We need the saucer body of a small indoor quadcopter: it shields the blades and takes the knocks against furniture. Keep it under 10 g and 185 mm across.

Datum: centre of the frame's underside, Z up, mm. Four 42 propellers turn 40 out on ±X and ±Y, between Z 7 and 12. The frame's plate tops out at Z 1. Its arms, 3.9 wide, rise to Z 4.6 along the axes. From each rotor axis two struts, 1.3 wide and 3 high, run 50 degrees either side of outward to 3.2 pegs, 29.5 away and 9 high.

The flight board lies at Z 5 to 5.8: radius 20, cut back to 26.6 from each rotor axis, with an ear to radius 26 between 25 and 65 degrees. Pillars and wiring rise from it within a 22.8 circle. A 28.4 dome base clamps down at Z 26.6, under a 31 dome. The base's rim is solid only from 36 to 75 degrees and at each quarter turn from there; between lie its spring arms, which must stay free. Yearly need: 100,000.

Under 10 g at this size means bead foam. Expanded polypropylene springs back after a knock, and at 30 g/L a solid disc of about 250 cm³ weighs 7.6 g. It is fused by steam in a shut mould.

The disc is 165 mm across. Its rim reaches Z 14.5, above the blades, and the crown rises to the dome's seat at Z 26.6. The ducts are 46 mm at the throat, 2 mm clear of the blade tips, and flare 1.5 degrees up and down from Z 4.6 so that both mould halves leave.

Foam shrinkage scatters, so the grooves for arms and struts have 0.5 mm a side. The peg holes are 2.8 mm and grip the 3.2 mm pegs. The board's pocket leaves at least 3 mm of foam beside each duct, and a 23 mm neck leads up to the dome. Four pads stand 0.6 mm proud of the seat; the dome base squeezes them, which takes up the slack.

CAD program (build123d, mm):

```python
"""Disc."""

import math
from build123d import *

DIAMETER = 165
ROTOR_R = 40  # four rotor axes, evenly spaced round the centre line
FRAME_Z = 14  # underside of the frame above the floor: the datum of disc, frame, belly and button
DOME_Z = 40.6  # the dome's seat above the floor: the datum of the dome and its base
WALL = 1
DRAFT = 1
PLAY = 0.25  # a side, between mouldings that move
FOAM_DRAFT = 1.5
FOAM_PLAY = 0.5  # a side, round arms and struts, for the scatter of the foam's shrinkage
DUCT_D = 46
DUCT_LIP = 0.7
CROWN_R = 275
RIM_TOP = 14.5
RIM_EDGE = 1.5
RIM_FOOT = 2  # radius of the rim's lower edge
SEAT_PAD_H, SEAT_PAD_ANGLES = 0.6, (38, 73)  # four pads that the dome base squeezes, clear of its spring arms
POCKET_H, POCKET_WALL = 10, 3.1  # room for the flight board, and the foam between it and a duct
NECK_D = 23  # passage from pocket to dome
PEG_HOLE_D, PEG_HOLE_H = 2.8, 10  # grips a peg of the frame
ARM_W = 3.9
ARM_H = 4.6
STRUT_W, STRUT_ANGLE = 1.3, 50
STRUT_H = 3
PEG_R = 29.5
BOARD_GAP = 0.5
BOARD_R, EAR_R, EAR_ANGLES = 20, 26, (25, 65)  # corners, and the ear that carries the switch
DOME_D = 31
BASE_D = 28.4
DUCT_R = DUCT_D / 2
QUARTERS = [Rot(0, 0, 90 * k) for k in range(4)]  # right, rear, left, front
STRUTS = [quarter * Pos(ROTOR_R, 0) * Rot(0, 0, side * STRUT_ANGLE) for quarter in QUARTERS for side in (-1, 1)]
UP = (Align.CENTER, Align.CENTER, Align.MIN)
DOWN = (Align.CENTER, Align.CENTER, Align.MAX)


def lean(height, angle=DRAFT):
    """How far a drafted wall leans over that height."""
    return height * math.tan(math.radians(angle))


def sector(inner, outer, start, end):
    with BuildSketch() as ring:
        Circle(outer)
        Circle(inner, mode=Mode.SUBTRACT)
        Polygon((0, 0), *[Vector(2 * outer, 0).rotate(Axis.Z, angle) for angle in (start, (start + end) / 2, end)], align=None, mode=Mode.INTERSECT)
    return ring.sketch


def board_plan(room):
    """The flight board's shape between the ducts; room gives that of its pocket."""
    with BuildSketch() as plan:
        Circle(BOARD_R + 2 * room)
        add(sector(BOARD_R / 2, EAR_R + 2 * room, *EAR_ANGLES))
        with PolarLocations(ROTOR_R, 4):
            Circle(DUCT_R + POCKET_WALL + BOARD_GAP - room, mode=Mode.SUBTRACT)
    return plan.sketch


def disc_rooms():
    """The flight board's pocket, the neck from it up to the dome, and the holes for the frame's pegs."""
    seat = DOME_Z - FRAME_Z
    with BuildPart() as rooms:
        extrude(board_plan(BOARD_GAP), amount=POCKET_H, taper=FOAM_DRAFT)
        Cone(NECK_D / 2 + lean(seat, FOAM_DRAFT), NECK_D / 2, seat, align=UP)
        with Locations(*[strut * Pos(PEG_R, 0) for strut in STRUTS]):
            Cone(PEG_HOLE_D / 2 + lean(PEG_HOLE_H / 2), PEG_HOLE_D / 2 - lean(PEG_HOLE_H / 2), PEG_HOLE_H, align=UP)
            Cone(PEG_HOLE_D / 2 + 2 * WALL, PEG_HOLE_D / 2 - WALL / 2, 2.5 * WALL, align=UP)
    return rooms.part


rim, seat = DIAMETER / 2, DOME_Z - FRAME_Z
with BuildPart() as disc:
    with BuildSketch(Plane.XZ) as section:
        with BuildLine():
            shoulder = (rim - lean(RIM_TOP - ARM_H, FOAM_DRAFT), RIM_TOP)
            heel = (rim - RIM_FOOT, WALL)
            Polyline(heel, (0, WALL), (0, seat), (DOME_D / 2, seat))
            RadiusArc((DOME_D / 2, seat), shoulder, CROWN_R)
            Polyline(shoulder, (rim, ARM_H), (rim, WALL + RIM_FOOT))
            RadiusArc((rim, WALL + RIM_FOOT), heel, RIM_FOOT)
        make_face()
        fillet(section.vertices().sort_by_distance((*shoulder, 0))[0], RIM_EDGE)
    revolve(axis=Axis.Z)
    # ducts, narrowest at the parting
    with PolarLocations(ROTOR_R, 4):
        with Locations((0, 0, ARM_H)):
            Cone(DUCT_R, DUCT_R + lean(seat, FOAM_DRAFT), seat, align=UP, mode=Mode.SUBTRACT)
            Cone(DUCT_R + lean(ARM_H, FOAM_DRAFT), DUCT_R, ARM_H, align=DOWN, mode=Mode.SUBTRACT)
    lips = [edge for edge in disc.edges().filter_by(GeomType.BSPLINE) if edge.bounding_box().min.Z > RIM_TOP]
    fillet(lips, DUCT_LIP)
    add(disc_rooms(), mode=Mode.SUBTRACT)
    with BuildSketch(Plane.XY.offset(seat)):
        with PolarLocations(0, 4):
            add(sector(NECK_D / 2 + PLAY, BASE_D / 2, *SEAT_PAD_ANGLES))
    extrude(amount=SEAT_PAD_H)
    # grooves whose floors bear on the arms and the struts
    with BuildSketch():
        with PolarLocations(ROTOR_R - DUCT_R, 4):
            Rectangle(3 * POCKET_WALL, ARM_W + 2 * FOAM_PLAY)
    extrude(amount=ARM_H, taper=FOAM_DRAFT, mode=Mode.SUBTRACT)
    with BuildSketch():
        with Locations(*STRUTS):
            Rectangle(PEG_R, STRUT_W + 2 * FOAM_PLAY, align=(Align.MIN, Align.CENTER))
    extrude(amount=STRUT_H, taper=FOAM_DRAFT, mode=Mode.SUBTRACT)

result = disc.part
```
